We need the two side members of the rectangular frame in which our granulator's feed box stands, 600 a year. The datum is the frame's centre, at its underside.

The steel end members are 60 mm high, with their inner faces at x = ±143.5 mm. The box's flanks stand at y = ±149.5 mm and drop in with 0.5 mm of play, right into the corners. The chamber below ends at y = ±170 mm. Hinge lugs on one member and a clamping tab on the other need a face flush with it. M6 screws enter each flank at x = ±70 mm, 30 mm up.

The worst load is the clamping knob. Its 5 N m on an M12 thread pulls the tab down with about 2.1 kN, 55 mm outside the flush face. The frame tilts with the box at every colour change.

The space between flank and chamber line sets the thickness: 170 − 149.5 − 0.5 = 20 mm. Bright flat bar of 60 x 20 mm in mild steel has that section already, so each piece is only sawn to 287 mm, bevelled and drilled. S235 welds readily to the end members, lugs and tab.

The two upright edges on the inner side have 8 mm bevels. The corner seams lie in them and are dressed flush, because a raised bead would stand in the box's 0.5 mm of play. Two 6.6 mm holes pass the M6 screws.

The knob pulls 65 mm from the bar's middle, which gives 2.1 kN × 65 mm = 137 N m. Each end takes about 68 N m. In the bar, even if only 12 mm of thickness counts at the bevels, that is 68,000 / 2,500 mm³ = 27 MPa. The seam has to pass it on to the end member: 8 mm deep and 60 mm high, it alone sees 68,000 / 1,170 mm³ = 58 MPa. The steel yields in shear at about 136 MPa, so both hold. Powder coating follows the welding.

The model, in build123d:

```python
"""Collar side. Its inner corners are bevelled for seams that are dressed flush.

The origin is the middle of the bar's underside, 160 mm from the frame's centre; the inner side faces -y.
"""

from build123d import *

AXIS_Z = 435
BLOCK_H = 105
COLLAR_Z = AXIS_Z + BLOCK_H
COLLAR_H = 60
COLLAR_T = 20
COLLAR_SCREWS = [(x, COLLAR_Z + COLLAR_H / 2) for x in (-70, 70)]
WELD_BEVEL = 8
COLLAR_PLAY = 0.5
BOX_X = 143
COLLAR_X = BOX_X + COLLAR_PLAY
CLEAR = {3: 3.4, 4: 4.5, 5: 5.5, 6: 6.6, 8: 9, 10: 11, 12: 13.5}
UP, DOWN = (Align.CENTER, Align.CENTER, Align.MIN), (Align.CENTER, Align.CENTER, Align.MAX)
CUT = Mode.SUBTRACT
Y = Vector(0, 1, 0)


def spot(point, way):
    """The place of a hole or fastener: way points out of the face."""
    return Plane(point, z_dir=way).location


def on_y(points, y, side):
    return [spot((x, y, z), Y * side) for x, z in points]


def drill(places, d, depth):
    with Locations(*places):
        Cylinder(d / 2, depth, align=DOWN, mode=CUT)


with BuildPart() as bar:
    Box(2 * COLLAR_X, COLLAR_T, COLLAR_H, align=UP)
    chamfer(bar.edges().filter_by(Axis.Z).group_by(Axis.Y)[0], WELD_BEVEL)
    drill(on_y([(x, z - COLLAR_Z) for x, z in COLLAR_SCREWS], COLLAR_T / 2, 1), CLEAR[6], COLLAR_T)

result = bar.part
```
